Inside a robot's left track, this piece carries the inboard ends of two idler wheels and joins the body to an outer frame. Datum: x = 0 on the body's flat mounting face, positive outboard; y rearward; z above the ground.

- Body: 3.1 mm dowel holes, 3.5 deep, at (y, z) = (−48.5, 24.6) and (24, 30). M3 screws at (±12, 34) reach x 6.4.
- Outer frame: flat face at x 15.2. M3 screws at (−21.5, 27.5) and (4, 27) reach inboard to x 10; round each is a locating recess, 7.4 across and 2 deep. Behind each screw's nut goes a loose nylon sleeve, 5 across, 3.2 in the bore and 10 long.
- Idlers at (12, 53.6) and (−48.5, 24.6): 608 bearings, 8 mm bore, inner ring 12.5 across, inboard face at x 15.9.
- Drive wheel at (38, 24.6): face at x 15.9, with a 10 mm spindle running inboard, which must not touch.

The track sweeps past 14.8 from each axle. A jammed track puts 24 N on one bearing. Indoors; 20 a year.

PLA printed flat, with the inboard face down, lets the bearing stubs stand up round and needs no tooling. The body is 15.2 thick, and its 13.8 mm lobes stay 1 mm inside the track.

Each stub is 7.98 across, with six flats that leave narrow lands for the bearing to shave to size. Its shoulder, 11 across and 0.4 high, touches only the inner ring and leaves 0.3 of end play. At 24 N, 3.45 mm from the shoulder, the stress is 24 × 3.45 / 40 = 2.1 MPa across the layers.

The spindle passes through a 12 mm hole, and a 0.4 mm collar round it takes the drive wheel's thrust.

Two 7 mm pilots, 1.6 high, locate the outer frame. Its nuts sit 2 mm below the joint in hexagonal shafts, whose stepped roofs print as bridges. The sleeves behind them, shut in by the body, keep them within the screws' reach; they must go in before the body is joined. The body's nuts go in from the other side. The dowel holes are drilled to 3.0, 7 deep, to hold the dowels closely.

The part in build123d (millimetres):

```python
"""Left inner frame."""

import math
from build123d import *

LEFT = 1
UP = (Align.CENTER, Align.CENTER, Align.MIN)
M3_CLEAR = 3.4
NUT_AF = 5.5
TRAP_AF = NUT_AF + 0.3
LEAD_IN, LAYER = 0.4, 0.2
PITCH = 9.65
TRACK_X = 66.4
CLEAT_H = 6
TEETH = 12
COG_W = 15
PITCH_R = PITCH / 2 / math.sin(math.pi / TEETH)
BEARING_ID = 8
SPINDLE_D = 10
SPINDLE_ROOM = 1
DRIVE_Y, WHEELBASE, TOP_AHEAD, TOP_RISE = 38, 86.5, 26, 29
AXLE_Z = CLEAT_H + PITCH_R
DRIVE, TOP, FRONT = (DRIVE_Y, AXLE_Z), (DRIVE_Y - TOP_AHEAD, AXLE_Z + TOP_RISE), (DRIVE_Y - WHEELBASE, AXLE_Z)
AXLES = (DRIVE, TOP, FRONT)
LOBE_R, WEB, WAIST_R, FOOT_R, SLOPE_R = 13.8, 5, 15, 8, 12
SHOULDER_H = 0.4
SHOULDER_D = 11
END_PLAY = 0.3
STUB_D, STUB_L, STUB_FLATS = BEARING_ID - 0.02, 6.6, 7.4
FRAME_GAP = COG_W / 2 + END_PLAY + SHOULDER_H  # from the middle of the track to each cheek
SPLIT_X = TRACK_X - FRAME_GAP  # where the outer frame meets the inner one
FRAME_SCREWS = [(-21.5, 27.5), (4, 27)]
FRAME_NUT_DEPTH = 2
PILOT_D = 7
PILOT_H = 1.6
MOUNT_X = 37
MOUNT_T = 6
FRAME_X = MOUNT_X + MOUNT_T
MOUNT_SCREWS = [(-12, 34), (12, 34)]
MOUNT_NUT_DEPTH = 2.4
DOWELS, DOWEL_D, DOWEL_L, DOWEL_OUT = [FRONT, (24, 30)], 3, 10, 3  # ISO 2338, shut in between two blind holes; they locate the inner frame on its mount
DRILL_POINT = 118


def triangle(grow):
    with BuildSketch() as web:
        Polygon(*AXLES, align=None)
        offset(amount=grow)
    return web.sketch


def frame_outline(grow=0):
    """Three lobes on a web, blended into each other."""
    drive, top = Vector(DRIVE), Vector(TOP)
    span = top - drive
    waist = drive + span / 2 + span.normalized().rotate(Axis.Z, -90) * math.sqrt((LOBE_R + WAIST_R) ** 2 - (span.length / 2) ** 2)
    with BuildSketch() as outline:
        add(triangle(WEB + grow))
        with Locations(*AXLES):
            Circle(LOBE_R + grow)
        Polygon(DRIVE, (waist.X, waist.Y), TOP, align=None)
        with Locations(waist):
            Circle(WAIST_R - grow, mode=Mode.SUBTRACT)
        straight = outline.edges().filter_by(GeomType.LINE).sort_by(Axis.Y)
        fillet(straight[0].vertices(), FOOT_R - grow)
        fillet(outline.edges().filter_by(GeomType.LINE).sort_by(Axis.Y)[-1].vertices(), SLOPE_R - grow)
    return outline.sketch


def across(x, spots, way=1):
    """Places at (y, z) on the plane x, with their z along x."""
    return [Plane((x, y, z), x_dir=(0, 1, 0), z_dir=(way, 0, 0)).location for y, z in spots]


def stub(for_bearing=True):
    """Journal with a shoulder that touches a 608's inner ring only. Flats leave six narrow lands, which the ring shaves to size."""
    with BuildPart() as journal:
        Cylinder(STUB_D / 2, SHOULDER_H + STUB_L, align=UP)
        chamfer(journal.edges().group_by(Axis.Z)[-1], 2 * LEAD_IN)
        if for_bearing:
            extrude(hexagon(STUB_FLATS), amount=SHOULDER_H + STUB_L, mode=Mode.INTERSECT)
        Cylinder(SHOULDER_D / 2, SHOULDER_H, align=UP)
    return journal.part


def point_depth(diameter):
    return diameter / 2 / math.tan(math.radians(DRILL_POINT / 2))


def drilled(diameter, depth):
    """What a drill takes out of a blind hole that runs down from z = 0, with its lead-in."""
    radius = diameter / 2
    with BuildPart() as hole:
        with BuildSketch(Plane.XZ):
            Polygon((0, 0), (0, -depth - point_depth(diameter)), (radius, -depth), (radius, -LEAD_IN), (radius + LEAD_IN, 0), align=None)
        revolve(axis=Axis.Z)
    return hole.part


def handed(part, side):
    return part if side == LEFT else mirror(part, Plane.YZ)


def hexagon(across_flats):
    """With a flat toward x."""
    with BuildSketch() as outline:
        RegularPolygon(across_flats / 2, 6, major_radius=False, rotation=30)
    return outline.sketch


side = LEFT

cheek, journal, bore, dowel_hole = SPLIT_X - FRAME_X, stub(), SPINDLE_D / 2 + SPINDLE_ROOM, drilled(DOWEL_D, DOWEL_L - DOWEL_OUT)
with BuildPart() as frame:
    extrude(Plane.YZ * frame_outline(), amount=cheek, dir=(1, 0, 0))
    with Locations(*across(cheek, FRAME_SCREWS)):  # pilots
        Cylinder(PILOT_D / 2, PILOT_H, align=UP)
    chamfer(frame.edges().group_by(Axis.X)[-1], LEAD_IN)
    with Locations(*across(cheek, (TOP, FRONT))):
        add(journal)
    with Locations(*across(cheek, [DRIVE])):  # thrust collar of the spindle cog, whose spindle passes clear
        Cylinder(bore + 2, SHOULDER_H, align=UP)
    with Locations(*across(cheek + SHOULDER_H, [DRIVE])):
        CounterSinkHole(bore, bore + LEAD_IN, counter_sink_angle=90)
    with Locations(*across(0, DOWELS, -1)):
        add(dowel_hole, mode=Mode.SUBTRACT)
    for spots, start, end in ((FRAME_SCREWS, 0, cheek - FRAME_NUT_DEPTH), (MOUNT_SCREWS, MOUNT_NUT_DEPTH, cheek)):  # nut shafts
        with BuildSketch(Plane.YZ.offset(start)):
            with Locations(*spots):
                RegularPolygon(TRAP_AF / 2, 6, major_radius=False)
        extrude(amount=end - start, mode=Mode.SUBTRACT)
        with Locations(*across(0, spots)):
            Hole(M3_CLEAR / 2)
    with Locations(*across(cheek - FRAME_NUT_DEPTH, FRAME_SCREWS)):  # two steps let the shafts' roofs print as bridges
        Box(M3_CLEAR, TRAP_AF, LAYER, align=UP, mode=Mode.SUBTRACT)
        Box(M3_CLEAR, M3_CLEAR, 2 * LAYER, align=UP, mode=Mode.SUBTRACT)

result = handed(frame.part, side)
```
